Please design the suspension arm of a small mobile robot's drive wheel, the one on the right as you face the robot's front. Datum: the wheel axle at the arm's outer face; x rearward, y up.

The gearbox sits on the inner face, 25 inboard: spigot 40, four tapped M5 on a 52 circle at 45 degrees. The wheel's bearing housing sits on the outer face: spigot 66 by 3.8, four M6 on a 78 circle at 0 degrees. The gearbox shaft passes through to the wheel. A pivot sleeve of 38 is pressed in at (120, −10).

A spring pushes up at x 192, 12.5 inboard, on a face at y 43, located by an 8 mm pin sunk 15. It gives 495 N, and 680 N with the wheel fully raised. The wheel takes up to 460 N at rest, and 40 N m. Swing is 4.8 degrees each way. With the wheel hanging, the arm must meet a flat buffer, 25 across, at x 192, y 75, also 12.5 inboard. A wall at x 166 to 170 has an opening from y 39 to 80, whose lower edge stops the arm when the wheel is fully raised. We need 200 a year.

Two spigots and a press-fit bore have to be square and in line, so I mill the arm from 30 mm 6061-T6 plate, faced on both sides to 25, with the outer face, both bores and the pilot in one set-up. At 200 a year a casting would still need all of that machining.

A 46 radius hub leaves 4 mm outside the M6 threads, and a 27 radius boss leaves 8 mm round the sleeve. Straight tangents join them. The gearbox screws go in from outside, in counterbores 13 deep, so their heads lie below the housing's spigot and still clamp 12 mm.

Behind the pivot the arm is 30 high. The worst spring force bends it by 680 N × 45 mm = 31 N m at its root, about 8 MPa. If half the laden robot, 1,030 N, comes on the wheel while the arm is on its stop, the wall pushes with (1,030 × 120 − 680 × 72) / 50 = 1,490 N. At 23 mm from the root that adds 34 N m, and makes it about 17 MPa. So strength doesn't decide the size. Its top falls by 4.8 degrees toward the end. When the wheel hangs, that face comes level and meets the buffer flat. At the wall it then stands 5 below the top of the opening.

CAD program (build123d, mm):

```python
"""Rocker. The right one, seen from the robot's front: x rearward from the wheel's axle, y up, z outward."""

import math
from build123d import *

CLEAR = {3: 3.4, 4: 4.5, 5: 5.5, 6: 6.6, 8: 9}  # clearance holes, ISO 273
DOWN = (Align.CENTER, Align.CENTER, Align.MAX)
WHEEL_D = 140
AXLE_Z = WHEEL_D / 2
ROCKER_T, ROCKER_HUB, ROCKER_BOSS, ROCKER_END, ROCKER_BLEND, ROCKER_CHAMFER, ARM_Z, ARM_H = 25, 46, 27, 214, 12, 0.5, 113, 30
PIVOT_Y, PIVOT_Z, SWING = 120, 60, 4.8  # 4.8 degrees are 10 mm at the wheel
SPRING_Y = 192
SPRING_PIN = (8, 20, 15)
GEAR_SPIGOT = 40
GEAR_PCD = 52
GEAR_SINK_D = 9.5
GEAR_SINK = 13
PILOT_D = 66
PILOT_DEPTH = 4
CARRIER_PCD = 78
SLEEVE_D = 38
TILT = math.radians(SWING)
ARM_TAPER = (ROCKER_END - PIVOT_Y - ROCKER_BOSS) * math.tan(TILT)  # the arm's top meets the buffer flat


def circle(pcd, count, start=0):
    return [(pcd / 2 * math.cos(a), pcd / 2 * math.sin(a)) for a in (math.radians(start + 360 * k / count) for k in range(count))]


def drill(plane, points, d, depth):
    """Holes that go from the plane into the piece."""
    with Locations(plane):
        with Locations(*points):
            Cylinder(d / 2, depth, align=DOWN, mode=Mode.SUBTRACT)


PIVOT_AT, ARM_LOW = (PIVOT_Y, PIVOT_Z - AXLE_Z), ARM_Z - AXLE_Z
GEAR_SCREWS = circle(GEAR_PCD, 4, 45)
CARRIER_SCREWS = circle(CARRIER_PCD, 4)


def tangents(a, ra, b, rb, s):
    """The ends of the line that touches two circles, on the left of the way from a to b (s = 1) or on its right."""
    turn = math.atan2(b[1] - a[1], b[0] - a[0]) + s * math.acos((ra - rb) / math.dist(a, b))
    return [(x + r * math.cos(turn), y + r * math.sin(turn)) for (x, y), r in ((a, ra), (b, rb))]


def rocker_outline():
    heel, top = PIVOT_Y + ROCKER_BOSS, ARM_LOW + ARM_H
    with BuildSketch() as outline:
        Polygon(*tangents((0, 0), ROCKER_HUB, PIVOT_AT, ROCKER_BOSS, -1), (heel, PIVOT_AT[1]), (heel, ARM_LOW), (ROCKER_END, ARM_LOW), (ROCKER_END, top - ARM_TAPER),
                *tangents((heel, top), 0, (0, 0), ROCKER_HUB, -1), align=None)
        Circle(ROCKER_HUB)
        with Locations(PIVOT_AT):
            Circle(ROCKER_BOSS)
        fillet(outline.vertices().filter_by(lambda v: abs(v.X - heel) < 0.01 and v.Y > 0), ROCKER_BLEND)
        fillet(outline.vertices().group_by(Axis.X)[-1], 3)
    return outline.sketch


with BuildPart() as rocker:
    extrude(rocker_outline(), amount=-ROCKER_T)
    chamfer(rocker.faces().filter_by(Plane.XY).edges(), ROCKER_CHAMFER)
    drill(Plane.XY, [(0, 0)], GEAR_SPIGOT, ROCKER_T)
    drill(Plane.XY, [(0, 0)], PILOT_D, PILOT_DEPTH)
    drill(Plane.XY, [PIVOT_AT], SLEEVE_D, ROCKER_T)
    mouths = rocker.edges().filter_by(GeomType.CIRCLE).filter_by(lambda e: e.is_closed)
    chamfer([e for e in mouths if (round(2 * e.radius), round(e.arc_center.Z)) in ((PILOT_D, 0), (SLEEVE_D, 0), (GEAR_SPIGOT, -ROCKER_T))], 0.5)
    drill(Plane.XY, GEAR_SCREWS, GEAR_SINK_D, GEAR_SINK)
    drill(Plane.XY, GEAR_SCREWS, CLEAR[5], ROCKER_T)
    drill(Plane.XY, CARRIER_SCREWS, 6, ROCKER_T)
    drill(Plane.XZ.offset(-ARM_LOW), [(SPRING_Y, -ROCKER_T / 2)], SPRING_PIN[0], SPRING_PIN[2] + 2)

result = rocker.part
```
